A patient trolley's backrest has two side tubes, 25.4 mm deep, with 604.6 mm between their inner faces. We need the member that joins them partway up, 200 a year.

Positions are from the backrest's centreline:
- 83 mm to one side, a lengthwise spine 50 mm wide and 25 mm deep butts against the member's head-side face. It brings in the raising drive's force: up to 3 kN pulling toward the head and 1.8 kN pressing down.
- 188 mm to the other side, a hanger for an oxygen bottle is welded underneath. Allow 100 N.
- 100 mm to that same side, a thin bearer for the board is welded on top.

The backrest's plywood board lies over everything, so the member may not rise above the side tubes. The underside should not hang below them either, because the drive moves there. The backrest is wiped down daily.

The depth is limited to 25.4 mm, while the strongest pull acts along the backrest. A rectangular tube laid flat suits both: 50 mm in the direction of the pull and 25 mm deep, with a 2.5 mm wall.

I take the ends as free to turn, which is the harsher case. The spine's 3 kN then gives 419 N·m and about 103 MPa; its 1.8 kN gives 252 N·m and about 94 MPa. Together that is roughly 200 MPa at a corner, against 355 for S355. The welded ends lower it.

The tube is sawn square to 604.6 mm and MIG welded between the side tubes, top faces level. Its 25 mm side matches the spine, so the two meet flush at top and bottom. It has no holes, and the side tubes close its ends before powder coating.

The model, in CadQuery:

```python
"""Back cross tube."""

import cadquery as cq

# width, height, wall
FLAT = (50, 25, 2.5)
LIGHT = (25.4, 25.4, 2.5)
CORNER = 1.5  # inside corner radius of every tube
BACK_Y = 315
BACK_IN = BACK_Y - LIGHT[0] / 2


def box_tube(section, start, end):
    """A sawn tube along x."""
    w, h, wall = section
    outer = (
        cq.Workplane("YZ", origin=(start, 0, 0))
        .rect(w, h)
        .extrude(end - start)
        .edges("|X")
        .fillet(wall + CORNER)
    )
    inner = (
        cq.Workplane("YZ", origin=(start, 0, 0))
        .rect(w - 2 * wall, h - 2 * wall)
        .extrude(end - start)
        .edges("|X")
        .fillet(CORNER)
    )
    return outer.cut(inner)


section = FLAT
length = 2 * BACK_IN

result = box_tube(section, -length / 2, length / 2)
```
